In a geared hip drive this piece collects the push of three planets and hands it to the output arm: 18 N m at peak, either way. The product has two; 240 a year.

Datum: the face of the output arm, on the hip axis; z toward the motor.

- Planets on radius 14.4, at 90, 210 and 330 degrees. Each runs on a bearing of 5 bore, whose inner ring (8.5 outside) starts at z 8.5. Its pin has a 4.02 mm shank to be pressed into a 4.00 hole. The gears also start at z 8.5 and must not rub.
- Output bearing: inner ring 40 bore, z 2 to 7, with a graded shim of about 0.15 on top. It stands on a collar of the arm, 40.2 inside, 43.5 outside and 2 high. This piece must nip the stack by 0.03 against the arm.
- Arm: six M4 screws on radius 15, every 60 degrees from 0, drawn to 2 N m and reaching z 7. Two 3 mm dowels on the same radius at 30 and 150 degrees are pressed in here.
- The sun gear ends at z 8.2.

Friction under the six screws should carry the torque, so that the joint never works loose. At 2 N m an M4 screw pulls about 2.5 kN. Six of them on radius 15, with friction of 0.15, hold 6 x 2,500 x 0.15 x 0.015 = 34 N m, against the 18 needed.

The piece seats on the arm with its whole face, and its shoulder stands at z 7.12, which nips bearing and shim by 0.03. The screws pull inside the nipped ring and so dish the piece a little, but the faces meet and keep this within the 0.03.

7075 gives strong M4 threads in 8 mm of thickness at little weight. Journal, shoulder and an 18 mm bore are turned, and holes and pads are then milled in one set-up so that the three pin holes stay true to each other.

Pads 8 mm across and 0.5 high carry only the bearings' inner rings, so the gears run clear of the face. Each pin takes 18 / 3 / 0.0144 = 417 N in a 4 mm hole through the full thickness.

CAD program (OpenSCAD, mm):

```openscad
// Planet carrier.
// Also the output flange: six M4 on a 30 circle and two dowels.

$fn = 96;

LEAD_IN = 0.4;
SEAT_FIT = 0.01;
JOURNAL_FIT = 0.005;
MODULE = 0.4;
SUN_TEETH = 18;
PLANET_TEETH = 54;
PLANETS = 3;
ORBIT = MODULE * (SUN_TEETH + PLANET_TEETH) / 2;
PLANET_ANGLES = [for (k = [0 : PLANETS - 1]) 90 + 360 / PLANETS * k];
OUT_BORE = 40;
OUT_B = 5;
OUT_Z = 2;
OUT_SHOULDER = 43.5;
// the graded shim on the bearing's inner ring, and how far it stands proud of the shoulder's seat
SHIM_T = 0.15;
NIP = 0.03;
CARRIER_Z = 8;
RETAINER_Z = OUT_Z + OUT_B + SHIM_T - NIP;
PLANET_Z = 8.5;
PIN_D = 4;
PIN_HEAD = 8;
OUT_SCREW_R = 15;
OUT_SCREW_TURN = 30;
DOWEL_D = 3;
CARRIER_BORE = 18;
eps = 0.01;

function polar(r, angle) = [r * cos(angle), r * sin(angle)];

// Round bosses from z0 to z1.
module boss(d, z0, z1, spots = [[0, 0]]) {
    for (p = spots)
        translate([p[0], p[1], z0])
            cylinder(d = d, h = z1 - z0);
}

// Through holes, open at z0 and z1.
module bore(d, z0, z1, spots = [[0, 0]]) {
    boss(d, z0 - eps, z1 + eps, spots);
}

// A piece of revolution about Z, from its (diameter, z) corners.
module turned(profile) {
    rotate_extrude($fn = 192)
        polygon([for (p = profile) [p[0] / 2, p[1]]]);
}

PLANET_SPOTS = [for (a = PLANET_ANGLES) polar(ORBIT, a)];
OUT_SCREWS = [for (a = PLANET_ANGLES, s = [1, -1]) polar(OUT_SCREW_R, a + s * OUT_SCREW_TURN)];
DOWELS = [for (a = [PLANET_ANGLES[0], PLANET_ANGLES[2]]) polar(OUT_SCREW_R, a + 60)];

module planet_carrier() {
    seat = RETAINER_Z;
    d = OUT_BORE + JOURNAL_FIT;
    difference() {
        union() {
            turned([
                [CARRIER_BORE, 0],
                [d - 2 * LEAD_IN, 0],
                [d, LEAD_IN],
                [d, seat],
                [OUT_SHOULDER, seat],
                [OUT_SHOULDER, CARRIER_Z],
                [CARRIER_BORE, CARRIER_Z]
            ]);
            boss(PIN_HEAD, CARRIER_Z - 1, PLANET_Z, PLANET_SPOTS);
        }
        bore(PIN_D, 0, PLANET_Z, PLANET_SPOTS);
        bore(4, 0, CARRIER_Z, OUT_SCREWS);
        bore(DOWEL_D - SEAT_FIT, 0, CARRIER_Z, DOWELS);
    }
}

planet_carrier();
```
